- 800 a year, four to each machine.
- What it does: stiffens the joint between a pedestal's rectangular column and its foot plate, beside the holding-down bolts.
- Datum: the corner where the column's flat face meets the top of the foot plate.
- The foot plate runs out 40 mm from the column face. A 12 mm steel shelf lies 75 mm above it and runs out 30 mm.
- An M16 bolt with a 30 mm washer stands 22 mm out from the column face, its centre 25 mm to one side of this part's centre plane.
- That bolt pulls with up to 2.9 kN at rest, and nearly three times that for an instant in an overrun.
- All neighbours are mild steel and are painted together with it.

Bolt pull times distance is 2.9 kN x 22 mm = 64 N m. A plate 12 mm thick and 67 mm high, which is what the cut corner leaves at the column, has a section modulus of 8,980 mm³, so the stress is only about 7 MPa, or 21 in an overrun. Strength does not set the thickness: 12 mm lets it be cut from the same plate as the shelf, and leaves 4 mm between its face and the bolt's washer.

It fills the full 75 mm between foot and shelf. The foot ends 34 mm out from the column, which leaves 6 mm of base plate for the weld at its toe. The top is 24 mm, inside the shelf's edge. The outer edge slopes between them above a blunt 8 mm toe.

The inner corner is cut off, 8 mm each way. The column is welded to the foot plate first, and the 5 mm fillet along that joint would hold a square corner about 2.5 mm off both. The cut clears the fillet by 2 mm, and leaves 26 mm of foot standing on the plate.

S235, laser cut flat with no bends or holes, then tumbled and welded. The 4 mm beside the washer is too little for a 5 mm fillet, so the foot is welded along the side away from the bolt and across the toe, and left bare on the bolt's side. Those 38 mm of weld, 3.5 mm thick at the throat, carry the bolt's pull in an overrun at about 65 MPa.

The part in build123d (millimetres):

```python
"""Gusset."""

import math
from build123d import *

X = Vector(1, 0, 0)
Y = Vector(0, 1, 0)
COLUMN_H = 75
GUSSET_T = 12
CORNER_CUT = 8  # clears the 5 mm fillet between column and foot plate


def outline(points):
    """A sketch through corners (u, v), or (u, v, radius) where they are rounded."""
    corners = [Vector(p[0], p[1]) for p in points]
    ends = []
    for k, (corner, point) in enumerate(zip(corners, points)):
        back, on = (corners[k - 1] - corner).normalized(), (corners[(k + 1) % len(corners)] - corner).normalized()
        radius, half = point[2] if len(point) > 2 else 0, math.radians(back.get_angle(on)) / 2
        middle = corner + (back + on).normalized() * (radius / math.sin(half) - radius) if radius else None
        ends.append((corner + back * (radius / math.tan(half)), middle, corner + on * (radius / math.tan(half))))
    with BuildSketch() as sketch:
        with BuildLine():
            for (start, middle, end), following in zip(ends, ends[1:] + ends[:1]):
                if middle is not None:
                    ThreePointArc(start, middle, end)
                if (following[0] - end).length > 1e-6:
                    Line(end, following[0])
        make_face()
    return sketch.sketch


def prism(axis, start, end, points, mode=Mode.ADD):
    """Extrudes an outline along an axis. Its corners are (y, z) along X, (x, z) along Y and (x, y) along Z."""
    plane = Plane.YZ if axis == X else Plane.XZ if axis == Y else Plane.XY
    extrude(Pos(axis * start) * (plane * outline(points)), amount=abs(end - start), dir=axis * math.copysign(1, end - start), mode=mode)


with BuildPart() as gusset:
    prism(X, -GUSSET_T / 2, GUSSET_T / 2, [(CORNER_CUT, 0), (34, 0), (34, 8), (24, COLUMN_H), (0, COLUMN_H), (0, CORNER_CUT)])

result = gusset.part
```
